A small hand tool for pulling watch hands is steadied by a knob against the palm or forefinger. The knob closes the top of a riveted stack of steel strips. Heights are from the top of the stack, on its centre line.

- Stack: 3.6 mm thick, 5.5 mm wide.
- Tang: on the stack's mid-plane, 1.0 x 5.5 mm, rising 8 mm; each narrow edge has a half-round notch of 1.0 mm radius, 4 mm up.
- Rivet heads on both broad faces: 2.4 mm across, 0.6 mm high, centred 5.7 mm down. These are to be covered.
- A second pair, whose upper edge is 11.5 mm down, stays clear.
- Room: 22 mm across, 29 mm above the stack.
- Load: a steadying push of about 5 N; it must not come off in use.
- Mass: at most 8 g.
- Dry bench, damp fingers, light oil.
- 20,000 a year.

The mass limit rules out brass: at about 3.2 cm³ it would weigh 27 g. Rigid PVC gives about 4.5 g and can be moulded thick, so the knob is solid above its socket.

It is 18.5 mm across and 24 mm long, with a domed top for the palm and a waist for the fingertips. The waist means parting the mould along the axis, with a side core for the socket. A 4 mm flat on the crown takes the sprue.

The socket is 7.0 mm at the mouth, so the stack and its rivet heads pass in. It ends 0.5 mm above the tang. Four ribs, starting above the covered rivet, centre stack and tang with 0.1 mm a side at the deep end, and a little more toward the mouth from the 0.5° draft. A cone leads the stack in. Two ribs step inward 10 mm above the mouth, and this step seats on the stack and takes the push. Epoxy fills the play and keys into the tang's notches.

CAD program (FreeCAD, mm):

```python
"""Knob. Solid rigid PVC, as for a screwdriver's handle; a step in the ribs seats on the top of the stack.

The mouth is at z = 0 and the crown is up, so the top of the stack comes at z = 10.
STACK_TOP and KNOB_Y are heights above the tool's jaws.
"""

import FreeCAD as App
import Part
from FreeCAD import Vector
from math import pi, radians, sin, tan

STRIP_W = 5.5
SPACER_T, ARM_T, BOW_T = 1.0, 0.8, 0.5
STACK_T = SPACER_T + 2 * (ARM_T + BOW_T)
STACK_TOP = 81.0
KNOB_Y, KNOB_L, KNOB_D = 71.0, 24.0, 18.5
MOUTH_D, MOUTH_R, SOCKET_D = 10.6, 0.6, 7.0
WAIST_D, WAIST_AT, BELLY_AT, DOME_AT, KNOB_BLEND = 9.2, 4.6, 16.4, 18.0, 7.0
CROWN_D = 4.0  # a flat where the sprue is cut off
SOCKET_DEPTH, SOCKET_DRAFT = 18.5, 0.5
RIB_AT, RIB_W, RIB_LEAD = 6.5, 1.4, 1.5  # four ribs centre the stack and the tang
RIB_PLAY = 0.1  # filled with epoxy

seat, socket = STACK_TOP - KNOB_Y, SOCKET_D / 2
mouth = Vector(MOUTH_D / 2, 0, 0)
waist = Vector(WAIST_D / 2, 0, WAIST_AT)
belly = Vector(KNOB_D / 2, 0, BELLY_AT)
shoulder = Vector(KNOB_D / 2, 0, DOME_AT)
floor = Vector(socket - SOCKET_DEPTH * tan(radians(SOCKET_DRAFT)), 0, SOCKET_DEPTH)
rim = Vector(socket, 0, 0)


def corner_arc(before, corner, after, r):
    """An arc of radius r that rounds the corner between two straight lines."""
    u = (before - corner).normalize()
    v = (after - corner).normalize()
    half_angle = u.getAngle(v) / 2
    reach = r / tan(half_angle)
    middle = (u + v).normalize() * (r / sin(half_angle) - r)
    return Part.Arc(corner + u * reach, corner + middle, corner + v * reach)


mouth_arc = corner_arc(rim, mouth, waist, MOUTH_R)
waist_arc = corner_arc(mouth, waist, belly, KNOB_BLEND)
belly_arc = corner_arc(waist, belly, shoulder, KNOB_BLEND)
crown = Vector(CROWN_D / 2, 0, KNOB_L)
dome = Part.Ellipse(shoulder, crown, Vector(CROWN_D / 2, 0, DOME_AT))

inside = Part.makePolygon(
    [crown, Vector(0, 0, KNOB_L), Vector(0, 0, SOCKET_DEPTH), floor, rim, mouth_arc.StartPoint]
)
outline = Part.Wire(
    inside.Edges
    + [
        mouth_arc.toShape(),
        Part.LineSegment(mouth_arc.EndPoint, waist_arc.StartPoint).toShape(),
        waist_arc.toShape(),
        Part.LineSegment(waist_arc.EndPoint, belly_arc.StartPoint).toShape(),
        belly_arc.toShape(),
        Part.LineSegment(belly_arc.EndPoint, shoulder).toShape(),
        Part.ArcOfEllipse(dome, 0, pi / 2).toShape(),
    ]
)

knob = Part.Face(outline).revolve(Vector(0, 0, 0), Vector(0, 0, 1), 360)


def rib(across, start):
    """A rib on the +x side, drafted from the socket's floor down to start."""
    inner, outer = across / 2 + RIB_PLAY, (SOCKET_D + RIB_W) / 2
    draft = (SOCKET_DEPTH - start) * tan(radians(SOCKET_DRAFT))
    side = RIB_W / 2
    # the wedge widens along y, so it is stood up along z
    wedge = Part.makeWedge(
        inner + draft, start, draft - side, -side, inner,
        outer - draft, SOCKET_DEPTH, side - draft, side, outer,
    )
    return wedge.rotated(Vector(0, 0, 0), Vector(1, 0, 0), 90)


# four ribs, then a step on two of them
for across, start, angle in ((STACK_T, RIB_AT, 0), (STRIP_W, RIB_AT, 90), (SPACER_T, seat, 0)):
    for turn in (angle, angle + 180):
        knob = knob.fuse(rib(across, start).rotated(Vector(0, 0, 0), Vector(0, 0, 1), turn))

lead = Part.makeCone(STACK_T / 2 + RIB_LEAD, STACK_T / 2, RIB_LEAD, Vector(0, 0, RIB_AT))
knob = knob.cut(lead).removeSplitter()

result = knob
Part.show(result)
```
